- Holds one side of a catch net's frame on the rear plate of a ball trough.
- Datum: an M4 pivot bolt that comes through the plate's rear face and has its nut on this side.
- An M3 thread in the plate lies 30 mm toward the middle, at the same height.
- The frame has two upright hooks for 4 mm holes, 44 mm apart, centred between those two screws and 11 mm behind the plate. They rest on a level 14 mm above the bolt.
- Load: half the net, 5 N, downward.
- The same piece should fit the left and the right side.
- Indoors, in view.
- 6,000 a year.

The screws lie in an upright face and the hooks need a level one, so this is an angle: 24 mm up the plate and 16 mm back, 64 mm wide. It uses the pivot bolt that is already there, and one small screw keeps it from turning.

All holes lie symmetrically about the middle, so one piece serves both sides. Both screw holes are 4.2 mm, since either may meet the M4 bolt.

Half the net bends the 1.52 mm sheet with 5 × 11 / (64 × 1.52² / 6) = 2.2 MPa, so strength doesn't decide the thickness. Laser cutting and one bend need no tool of their own. Plain steel is painted black against rust.

The model, in build123d:

```python
"""Net bracket. x runs up the rear plate and z to the rear; the catch net's frame hooks into the upper leg.

The origin is the middle of the lower edge, on the plate's face; the pivot bolt lies at x = 10 and, depending on the side, y = 15 or -15.
"""

import math
from build123d import *

TRAY_PIVOT = (115, 735)
BRACKET_X, BRACKET_W, BRACKET_T, BRACKET_R, BRACKET_LEGS, BRACKET_TOP, BRACKET_HOLES = 100, 64, 1.52, 1.5, (24, 16), 749, 44


def sin(angle):
    return math.sin(math.radians(angle))


def cos(angle):
    return math.cos(math.radians(angle))


def tan(angle):
    return math.tan(math.radians(angle))


def polar(radius, angle, z=0):
    return Vector(radius * cos(angle), radius * sin(angle), z)


def facing(point, way, across=None):
    """A place at point whose z axis is way."""
    return Plane(origin=point, z_dir=way, x_dir=across).location


def pin(d, start, end, draft=0.0):
    """A round solid along z, d across at start, that narrows toward end by its draft."""
    plane, length = Plane((0, 0, start), x_dir=(1, 0, 0), z_dir=(0, 0, math.copysign(1, end - start))), abs(end - start)
    return Solid.make_cone(d / 2, d / 2 - length * tan(draft), length, plane) if draft else Solid.make_cylinder(d / 2, length, plane)


def cut(*solids):
    add(solids, mode=Mode.SUBTRACT)


def strip(runs, bends, thickness, radius):
    """The side view of a bent strip whose underside starts at the origin along +x; a positive bend turns up."""
    sides = []
    for height in (0, thickness):
        point, heading, edges = Vector(0, height), 0, []
        for run, bend in zip(runs, (*bends, 0)):
            edges.append(Edge.make_line(point, point := point + polar(run, heading)))
            if bend:
                turn = math.copysign(90, bend)
                r = radius + (thickness - height if bend > 0 else height)
                centre = point + polar(r, heading + turn)
                edges.append(Edge.make_three_point_arc(point, centre + polar(r, heading - turn + bend / 2), point := centre + polar(r, heading - turn + bend)))
                heading += bend
        sides.append((edges, point))
    (under, a), (over, b) = sides
    return Face(Wire([*under, Edge.make_line(a, b), *over, Edge.make_line((0, 0), (0, thickness))]))


def across_y(face, low, high):
    """A side view in (x, z), drawn from one y to another."""
    return Solid.extrude(Plane.XZ.offset(-low) * face, (0, high - low, 0))


BRACKET_SCREW = TRAY_PIVOT[0] - BRACKET_X
BRACKET_RUNS = tuple(leg - BRACKET_R - BRACKET_T for leg in BRACKET_LEGS)
BRACKET_SCREW_AT, BRACKET_NET_AT = BRACKET_LEGS[0] - (BRACKET_TOP - TRAY_PIVOT[1]), BRACKET_LEGS[1] - 5

with BuildPart() as bracket:
    add(across_y(strip(BRACKET_RUNS, (90,), BRACKET_T, BRACKET_R), -BRACKET_W / 2, BRACKET_W / 2))
    for side in (-1, 1):
        cut(Pos(BRACKET_SCREW_AT, side * BRACKET_SCREW) * pin(4.2, 0, BRACKET_T))
        cut(facing((BRACKET_LEGS[0], side * BRACKET_HOLES / 2, BRACKET_NET_AT), (1, 0, 0)) * pin(4, 0, -BRACKET_T))

result = bracket.part
```
